- Stops a 6 kg battery from sliding out of the side of a field robot. One of the two comes off whenever the battery is changed.
- Heights are from the robot's floor.
- It fixes to the outer face of a 20 mm square sill that lies on the floor, with M5 threads at height 10, 28 mm either side of the battery's middle.
- The battery stands level with the sill's top, 108 mm high and 175 mm wide. Its end is 4 mm inside the sill's outer face.
- A foam pad, 60 x 30 x 6 mm, goes between the two, centred at height 55.
- The battery's handle sticks out over the sill from height 100 upward.
- Side load in a jolt: 180 N.
- 40 a year, one for each side.

This is a small upright plate that two screws release. I laser cut it from 3 mm 5052, which needs no paint where a battery and tools scrape it, and tumble it because hands go there.

The plate is 80 mm wide, enough for screws 56 mm apart, and 76 mm high. That backs the whole foam pad and ends 24 mm below the handle, so the handle stays free to grip.

The 6 mm pad sits in a 4 mm gap and is squeezed by 2 mm, which takes up the battery's play. In a jolt the 180 N pushes the plate away from the sill, 45 mm above the screws, and bends it there with 8.1 N m. Over 69 x 3 mm, the width less the two holes, that is about 78 MPa, roughly two fifths of what this alloy stands.

The 5.5 mm holes and 5 mm corners need no second operation.

CAD program (CadQuery, mm):

```python
"""Battery stop. Screwed to a sill; with one off, the battery slides out.

Drawn lying flat: x runs along the sill from the battery's middle, and y is up, with the robot's floor at y = 124.
"""

import cadquery as cq

TUBE = 20
FLOOR_Z = 121
PLATE_T = 3
FLOOR_TOP = FLOOR_Z + PLATE_T
BATTERY_STOP = (80, 76)
BATTERY_STOP_SCREW = 28
SIDES = (-1, 1)

SILL_Z = FLOOR_TOP + TUBE / 2

width, height = BATTERY_STOP

result = (
    cq.Workplane("XY")
    .center(0, FLOOR_TOP + height / 2)
    .rect(width, height)
    .extrude(PLATE_T)
    .edges("|Z")
    .fillet(5)
    .faces(">Z")
    .workplane(origin=(0, 0, PLATE_T))
    .pushPoints([(s * BATTERY_STOP_SCREW, SILL_Z) for s in SIDES])
    .hole(5.5)
)
```
